This arm is the moving jaw of a guitar capo; a screw swings it toward the neck. Datum: on the screw's axis, Y up, pivot along Z; mm.
- Pivot: 2 x 16 mm coiled pin at (13.5, -6.4), fixed in an 11 wide frame between the arm's sides. Its free ends spring open to 2.17 and the arm turns on them.
- Swing: 3.5° open, 17.2° closed; necks are clamped at 5 to 11°.
- The screw presses a glued steel disc, 5 x 0.4, its face at Y -5.6, as square as possible when clamped.
- A second 2 mm pin, tight here at (-5.9, -3.9), catches a 0.5 mm spring leg that runs 5.15 behind the middle plane.
- A glued soft lining cradles necks 50 to 58 wide, 21 to 24 thick.
- Worst loads: 280 N on the neck, 600 N at the screw, 415 N at the pivot, from a hard twist of 0.25 N m on the greased M4 x 0.7 screw (friction 0.15).
- 50,000 a year; one moving core at most.

The arm needs two sides around the frame and a floor under the screw, so it is a channel that runs out into a solid finger. It is die cast in A380 aluminium, and the one moving core forms the channel.

The core is 11.65 mm wide at the pivot, which leaves side play on the frame and cheeks of 2.4 mm in a 16.4 mm arm. At 280 N the pivot carries 415 N, or 415 / 2 / (2 x 1.5) = 69 MPa beside the pin's chamfers, against a yield strength of about 160 MPa. The pivot holes are 2.2 mm to clear the sprung pin ends. The other pin sits tight in 2 mm holes, in solid metal except where a 1.7 mm slot lets the spring's leg in.

The floor slopes 9°, so between 5 and 11° of swing it stays within 4° of square. It has a shallow seat for the disc, with 1.75 mm of metal below. A plate that thick gives way under a point load at about 2 x pi x 160 x 1.75² / 4 = 770 N, so it carries the screw's 600 N, but with little to spare. A curve of R30 cradles the neck.

The part in CadQuery (millimetres):

```python
"""Neck arm."""

from math import cos, radians, sin, tan
import cadquery as cq

DRAFT = 1.5
CORE_R = 0.5
BOND_LINE = 0.1
PIN_D = 2
PIN_MOUTH = 2.4
PIVOT_BORE = 2.2
PIVOT, ANCHOR = cq.Vector(13.5, -6.4), cq.Vector(-5.9, -3.9)
FRAME_W = 11
ARM_W = 16.4
ARM_EDGE, ARM_END_R = 0.8, 1.1
NECK_APEX, NECK_R = cq.Vector(-1.8, -2.7), 30
FINGER_ANGLE, FINGER_L, HEEL_ANGLE, HEEL_L = 208.5, 34.7, -33, 22.7
ARM_BACK = [(-33.4, -17.2, ARM_END_R), (-20, -8.3, 150), (-1.2, 0.8, 15), (9, -1.6, 30),
            (18.2, -5.3, ARM_END_R), (16.3, -7.4, 2.8), (16.3, -10.4, 2.8), (18.4, -12, 1.5)]
FLOOR_Y, FLOOR_TILT, CHANNEL_TOP = -5.6, 9, 20  # the floor is square to the screw on a usual neck
FLOOR = cq.Plane(
    origin=(0, FLOOR_Y, 0),
    xDir=(cos(radians(FLOOR_TILT)), -sin(radians(FLOOR_TILT)), 0),
    normal=(sin(radians(FLOOR_TILT)), cos(radians(FLOOR_TILT)), 0),
)
FLOOR_FRONT, FLOOR_BACK = 3.7, 4
FLOOR_START, FLOOR_END = FLOOR.toWorldCoords((-FLOOR_FRONT, 0)), FLOOR.toWorldCoords((FLOOR_BACK, 0))
CHANNEL = [(-9.5, CHANNEL_TOP, 0), (-7.5, -0.3, 1), (-4.3, -2.6, 1), (FLOOR_START.x, FLOOR_START.y, 0.6),
           (FLOOR_END.x, FLOOR_END.y, 1), (7.5, -8.2, 10), (11.2, -9.9, 20),
           (15.6, -12.6, 1), (15.8, -16, 0), (20, -16, 0), (20, CHANNEL_TOP, 0)]
CHANNEL_W = FRAME_W + 0.65  # at the pivot; draft and paint leave 0.2 to 0.4 of side play
SLOT_Y, SLOT_W = -5.7, 1.7
SLOT = [(-10.5, CHANNEL_TOP, 0), (-8.3, SLOT_Y, 0.6), (FLOOR_END.x, SLOT_Y, 0), (FLOOR_END.x, CHANNEL_TOP, 0)]
DISC_D, DISC_T, DISC_SEAT_DRAFT = 5, 0.4, 15


def slope(angle):
    return tan(radians(angle))


def outline(corners):
    """A face from corners (x, y, radius)."""
    points = [corner[:2] for corner in corners]
    sketch = cq.Sketch().polygon(points + points[:1])
    for x, y, radius in corners:
        if radius:
            sketch = sketch.reset().vertices(cq.NearestToPointSelector((x, y, 0))).fillet(radius)
    return sketch.reset()


def drafted(face, width):
    """A slab with draft to both sides of the parting plane."""
    return cq.Workplane("XY").placeSketch(face).extrude(width / 2, taper=DRAFT).mirror("XY", union=True)


def neck_curve(finger_l, heel_l, end_r=0):
    """Corners of the curve that cradles the neck, from the heel to the finger."""
    finger, heel = (cq.Vector(cos(radians(angle)), sin(radians(angle))) for angle in (FINGER_ANGLE, HEEL_ANGLE))
    corners = [(NECK_APEX + heel * heel_l, end_r), (NECK_APEX, NECK_R), (NECK_APEX + finger * finger_l, end_r)]
    return [(point.x, point.y, radius) for point, radius in corners]


def trough(corners, width):
    """A core that is drawn out along Y; the width holds at the pivot's height."""
    wall = [(y, width / 2 + (y - PIVOT.y) * slope(DRAFT)) for y in (-CHANNEL_TOP, CHANNEL_TOP)]
    walls = (
        cq.Workplane("YZ", origin=(-FINGER_L, 0, 0))
        .polyline(wall + [(y, -z) for y, z in reversed(wall)])
        .close()
        .extrude(2 * FINGER_L)
    )
    return (
        cq.Workplane("XY", origin=(0, 0, -ARM_W / 2))
        .placeSketch(outline(corners))
        .extrude(ARM_W)
        .intersect(walls)
        .faces("<Z or >Z")
        .edges()
        .fillet(CORE_R)
    )


def channel():
    """The room between the arm's cheeks, with a slot for the spring's long leg and the seat of the wear disc."""
    slot = trough(SLOT, SLOT_W).translate((0, 0, (SLOT_W - CHANNEL_W) / 2))
    disc_seat = (
        cq.Workplane(FLOOR)
        .workplane(offset=-DISC_T)
        .circle(DISC_D / 2 + BOND_LINE)
        .extrude(2 * DISC_T, taper=-DISC_SEAT_DRAFT)
    )
    return trough(CHANNEL, CHANNEL_W).union(slot).union(disc_seat)


def pin_hole(pin, bore):
    """A bore through the arm, countersunk at both ends."""
    sink = (PIN_MOUTH - bore) / 2
    return (
        cq.Workplane("XZ", origin=(pin.x, pin.y, 0))
        .polyline([
            (0, -ARM_W / 2), (PIN_MOUTH / 2, -ARM_W / 2), (bore / 2, -ARM_W / 2 + sink),
            (bore / 2, ARM_W / 2 - sink), (PIN_MOUTH / 2, ARM_W / 2), (0, ARM_W / 2),
        ])
        .close()
        .revolve(360, (0, 0, 0), (0, 1, 0))
    )


drilled = True

arm = (
    drafted(outline(ARM_BACK + neck_curve(FINGER_L, HEEL_L, ARM_END_R)), ARM_W)
    .faces("<Z or >Z")
    .edges()
    .fillet(ARM_EDGE)
    .cut(channel())
)
if drilled:
    for pin, bore in ((PIVOT, PIVOT_BORE), (ANCHOR, PIN_D)):
        arm = arm.cut(pin_hole(pin, bore))

result = arm
```
